Each of the 36 stator slots in a 400 V servo motor must be closed toward the bore, so that no wire can slip out or spark to the iron. Measured from the motor's axis, the slot's mouth is 2.6 mm wide and ends at 57 mm radius. There the slot opens to 4.95 mm, and it widens to 5.65 mm at 61 mm. A 0.25 mm liner covers its flanks from 57.2 mm outward and stands 3 mm out of each end of the 75 mm stack. The closure is drawn in with the coil and later soaked in resin; it sees about 140 °C. Yearly need: 1,080,000.

A flat strip would close the mouth but leave a short path from wire to iron at its edges. I use a U whose legs reach 4 mm up, inside the liner. A spark would have to go round the leg's tip at 61 mm radius and back to the liner's edge at 57.2 mm, which is 3.8 mm.

The U is 4.45 mm wide at its base, so it can't fall through the 2.6 mm mouth. Its legs spread with the slot's flanks and leave just the liner's thickness on each side. The wall is 0.35 mm, which keeps the slot free for copper.

It is polyester film faced with aramid paper for the heat. The section is constant, so it is hot-formed as a long strip and cut to 81 mm, flush with the liner at both ends. Over a million pieces a year then need no mould.

The part in build123d (millimetres):

```python
"""Slot wedge. A U that laps inside the liner: the way from the wires round its legs to the iron is 3.8 long."""

from math import cos, radians, tan
from build123d import *

STACK_L = 75
SLOTS = 36
TOOTH = 5
SLOT_TOP = 57
LINER_T, LINER_OUT, WEDGE_T, WEDGE_H = 0.25, 3, 0.35, 4
SLOT_PITCH = 360 / SLOTS


def both_sides(half):
    """An outline that is symmetric about x, from its corners below the x axis."""
    return [*half, *[(x, -y, *rest) for x, y, *rest in reversed(half) if y]]


def outline(corners):
    """A face through corners (x, y) or (x, y, radius)."""
    with BuildSketch() as sketch:
        Polygon(*[corner[:2] for corner in corners])
        for x, y, *radius in corners:
            if radius:
                fillet(sketch.vertices().sort_by_distance((x, y, 0))[0], radius[0])
    face = sketch.face()
    return face if face.normal_at().Z > 0 else -face


def slot_half(r):
    """Half the width of a slot at r: the teeth have parallel flanks."""
    half = radians(SLOT_PITCH / 2)
    return r * tan(half) - TOOTH / 2 / cos(half)


def wedge_corners(inset):
    """The cap over a slot's mouth, from its base to the tips of its legs, less an inset."""
    flank, base, tip = (LINER_T + inset) / cos(radians(SLOT_PITCH / 2)), SLOT_TOP + inset, SLOT_TOP + WEDGE_H
    return [(base, flank - slot_half(base), 2 * WEDGE_T - inset), (tip, flank - slot_half(tip))]


with BuildPart() as wedge:
    with BuildSketch():
        add(outline(both_sides([*wedge_corners(0), *wedge_corners(WEDGE_T)[::-1]])))
    extrude(amount=STACK_L + 2 * LINER_OUT)

result = wedge.part
```
